The free end of a tank lid's hinge shaft needs a bearing housing. It is joined to the outer face of a 12 mm bracket plate, which is our datum; the plate has a 60 mm hole for the 50 mm shaft.

The bearing is a plastic bush pressed in from outside: 55 mm outside diameter, 50 mm long overall, with a flange 63 mm in diameter and 2 mm thick. A 6 mm pin crosses the shaft, centred 92 mm from the datum, and keeps the bush from coming out. The flange should end just short of it.

Allow 2 kN of radial load while the lid swings slowly. It stands in the open, in steam and wash water. Plan for 120 a year.

The piece is round with one accurate bore, so it is turned from a sawn 304 billet in two chuckings.

The length comes from the pin, whose near side lies at 89 mm. An 85 mm housing plus the 2 mm flange ends at 87 mm and leaves 2 mm free. The 55 mm bore runs right through, with a 1 mm lead-in at the outer end for pressing in the bush.

The bush fills only the outer 48 mm. Its inner end is therefore 37 mm from the plate, away from the weld's heat and shrinkage.

The neck is 80 mm in diameter, a 12.5 mm wall. With 2 kN acting 60 mm out, the moment is 120 N m and the stress about 3 MPa, so stiffness and a sound weld matter here, not strength. The outer 20 mm is a rim of 120 mm diameter.

The model, in CadQuery:

```python
"""Hinge housing."""

import cadquery as cq

HOUSING_D, HOUSING_NECK, HOUSING_L, HOUSING_RIM, HINGE_BUSH = 120, 80, 85, 20, (55, 63, 50)

result = (
    cq.Workplane("XY")
    .circle(HOUSING_NECK / 2)
    .extrude(HOUSING_L - HOUSING_RIM)
    .faces(">Z")
    .workplane()
    .circle(HOUSING_D / 2)
    .extrude(HOUSING_RIM)
    .faces(">Z")
    .workplane()
    .hole(HINGE_BUSH[0])
    .faces(">Z")
    .edges()
    .chamfer(1)
)
```
